This housing joins a linear stage's rail to its motor and holds the screw's bearings. Datum: screw axis and rail end face, x = 0; motor toward −x, z up. Sizes in mm.
- Rail end: M3 threads at y ±16.7, z −0.5 and −8. The housing needs 0.2 float, then tightening in place.
- Bearing pair: 13 outside, 8 long, standing 0.5 proud of x = 0; shoulder bore 10.4.
- Bearing retainer: M3 screws, y ±9, z 0.6.
- Motor plate at x = −49: spigot 19.97 x 2; M3 screws, y ±12.56, z ±7.25.
- Coupling: 19 across, x −39.5 to −16.5. Lock nut: 11 across, x −16 to −12. Both reached from above.
- Cover: M2.5 screws, x −3.7, y ±9, z 16.
- Loads: 1,170 N bearing thrust; motor and plate, 0.5 kg at x −100.
- Carries earth to the rail.
- Room: y ±22, z −12.5 to 20; from x = −6 to 0 only to y = −20, where the sensor rail's back lies.
- Indoors; 500 a year.

Two precise round seats and two flat faces must sit in one stiff body, so I mill it from 6061-T6. It is anodised, with the seats and joint faces masked so that earth passes.

The bearing seat is 13 mm across and 7.5 deep, which leaves the 8 mm pair 0.5 proud. Behind it a 4 mm shoulder with a 10.4 bore takes the thrust close to the rail.

The rail screws pass 3.4 holes in an 8 mm wall, which gives the 0.2 float. Their heads go in through the open underside, and four 3.8 mm ways in the motor flange let a straight driver reach them.

A 26 x 27 mm window on top opens onto the coupling and lock nut. Beside it, two bars of 6.3 x 6.5 mm carry the motor at the thinnest place: 4.9 N x 70 mm over 89 mm³ is 4 MPa. The motor's pilot is bored 20 mm.

The model, in FreeCAD:

```python
"""Motor-side housing. Carries the thrust bearings at the rail's end and the motor on its flange; the coupling lies in its window."""

import math
import FreeCAD as App
import Part
from FreeCAD import Vector

PITCH = {1.6: 0.35, 2: 0.4, 2.5: 0.45, 3: 0.5}
CLEAR = {1.6: 1.8, 2: 2.2, 2.5: 2.9, 3: 3.4}
DRILL_POINT = math.tan(math.radians(31))  # height of a 118 degree point over its radius
LEAD_IN = 0.3
SIDES = (-1, 1)
EDGE_CHAMFER = 0.5
UPPER_SCREWS = [(s * 16.7, -0.5) for s in SIDES]
HOUSING_SCREWS = UPPER_SCREWS + [(y, -8) for y, _ in UPPER_SCREWS]
THRUST = (5, 13, 4, 7.6, 10.4)
PROUD = 0.5
THRUST_X = PROUD - 2 * THRUST[2]
RETAINER_BORE = 10.4
RETAINER_SCREWS = [(s * 9, 0.6) for s in SIDES]
HOUSING_L, HOUSING_W, HOUSING_BOTTOM, HOUSING_TOP = 49, 39.6, -12, 17
WALL_T, WALL_TOP = 8, 16
WINDOW_X, WINDOW_W, WINDOW_R = (-37.5, -11.5), 27, 2
SKIRT_Z, SKIRT_T, CEILING_Z, NOTCH_L = 2.5, 2.5, 10.5, 7
SEAT_BOSS_W, POCKET_R = 20, 3.3
FOOT_CHAMFER, HOUSING_THREAD = 3, 7
PILOT_D = 20
PLATE_SCREWS = [(a * 14.5 * math.cos(math.radians(30)), b * 14.5 * math.sin(math.radians(30)))
                for a in SIDES for b in SIDES]
COVER_HOLES = [(-3.7, s * 9) for s in SIDES]
COVER_THREAD, COVER_HOLE_CSK = 5, 3.6
KEY_WAY_D = 3.8  # lets a straight driver through to each of the rail's four screws


def across(x, outline, length):
    """A prism along the axis from an outline of (y, z) points at x."""
    points = [Vector(x, y, z) for y, z in outline]
    return Part.Face(Part.makePolygon(points + points[:1])).extrude(Vector(length, 0, 0))


def end_face(x, way, spots=((0, 0),)):
    """Places at (y, z) on a face that looks along the axis."""
    turn = App.Rotation(Vector(0, 0, 1), Vector(way, 0, 0))
    return [App.Placement(Vector(x, y, z), turn) for y, z in spots]


def top_face(z, spots):
    """Places at (x, y) on a face that looks up."""
    return [App.Placement(Vector(x, y, z), App.Rotation()) for x, y in spots]


def rounded_box(length, width, height, radius, corner):
    """A box with its upright edges rounded."""
    box = Part.makeBox(length, width, height, corner)
    return box.makeFillet(radius, [e for e in box.Edges if e.BoundBox.ZLength > height / 2])


def hole(body, places, d, depth, point=False, mouth=0):
    """Sinks a hole at each place: flat or with a drill's point, and countersunk to the diameter mouth."""
    r, sink = d / 2, max(mouth - d, 0) / 2
    cutter = Part.makeCylinder(r, depth - sink, Vector(0, 0, -depth))
    if sink:
        cutter = cutter.fuse(Part.makeCone(r, r + sink, sink, Vector(0, 0, -sink)))
    if point:
        tip = r * DRILL_POINT
        cutter = cutter.fuse(Part.makeCone(0, r, tip, Vector(0, 0, -depth - tip)))
    for place in places:
        body = body.cut(cutter.transformed(place.toMatrix()))
    return body


def drilled_depth(d, thread):
    return thread + 2 * PITCH[d]


def tapped(body, places, d, thread, mouth=0):
    """Blind tapped holes with their tap drill's run-out."""
    body = hole(body, places, d, thread, mouth=mouth)
    return hole(body, places, d - PITCH[d], drilled_depth(d, thread), point=True)


def housing_underside():
    """The two levels that are open from below: under the skirts, and between them."""
    left, right = WINDOW_X
    low, high = SKIRT_Z - HOUSING_BOTTOM, CEILING_Z - HOUSING_BOTTOM
    under = [Part.makeBox(right - left, 2 * HOUSING_W, low, Vector(left, -HOUSING_W, HOUSING_BOTTOM))]
    for s in SIDES:
        y = s * (SEAT_BOSS_W + HOUSING_W) / 2 - HOUSING_W / 2
        under.append(rounded_box(WALL_T + POCKET_R, HOUSING_W, low, POCKET_R,
                                 Vector(-2 * WALL_T - POCKET_R, y, HOUSING_BOTTOM)))
    inner_w = HOUSING_W - 2 * SKIRT_T
    between = [
        rounded_box(right - left, inner_w, high, POCKET_R, Vector(left, -inner_w / 2, HOUSING_BOTTOM)),
        Part.makeBox(NOTCH_L, 2 * HOUSING_W, high, Vector(left, -HOUSING_W, HOUSING_BOTTOM)),
    ]
    return under + between


left, right = WINDOW_X
side = HOUSING_W / 2
section = [
    (-side + FOOT_CHAMFER, HOUSING_BOTTOM),
    (side - FOOT_CHAMFER, HOUSING_BOTTOM),
    (side, HOUSING_BOTTOM + FOOT_CHAMFER),
    (side, HOUSING_TOP),
    (-side, HOUSING_TOP),
    (-side, HOUSING_BOTTOM + FOOT_CHAMFER),
]
wall = [
    (-side, HOUSING_BOTTOM),
    (side, HOUSING_BOTTOM),
    (side, WALL_TOP - EDGE_CHAMFER),
    (side - EDGE_CHAMFER, WALL_TOP),
    (-side + EDGE_CHAMFER, WALL_TOP),
    (-side, WALL_TOP - EDGE_CHAMFER),
]
housing = across(-HOUSING_L, section, HOUSING_L - WALL_T)
housing = housing.fuse(across(-WALL_T, wall, WALL_T)).removeSplitter()
housing = housing.cut(rounded_box(right - left, WINDOW_W, HOUSING_TOP - CEILING_Z, WINDOW_R,
                                  Vector(left, -WINDOW_W / 2, CEILING_Z)))
for pocket in housing_underside():
    housing = housing.cut(pocket)
housing = housing.removeSplitter()
housing = hole(housing, end_face(0, 1), THRUST[1], -THRUST_X, mouth=THRUST[1] + 2 * LEAD_IN)
housing = hole(housing, end_face(0, 1), RETAINER_BORE, -right)
housing = hole(housing, end_face(0, 1, HOUSING_SCREWS), CLEAR[3], WALL_T)
housing = tapped(housing, end_face(0, 1, RETAINER_SCREWS), 3, HOUSING_THREAD)
housing = tapped(housing, top_face(WALL_TOP, COVER_HOLES), 2.5, COVER_THREAD, mouth=COVER_HOLE_CSK)
housing = hole(housing, end_face(-HOUSING_L, -1), PILOT_D, HOUSING_L + left, mouth=PILOT_D + 2 * LEAD_IN)
housing = hole(housing, end_face(-HOUSING_L, -1, HOUSING_SCREWS), KEY_WAY_D, HOUSING_L + left)
housing = tapped(housing, end_face(-HOUSING_L, -1, PLATE_SCREWS), 3, HOUSING_THREAD)

result = housing
Part.show(result)
```
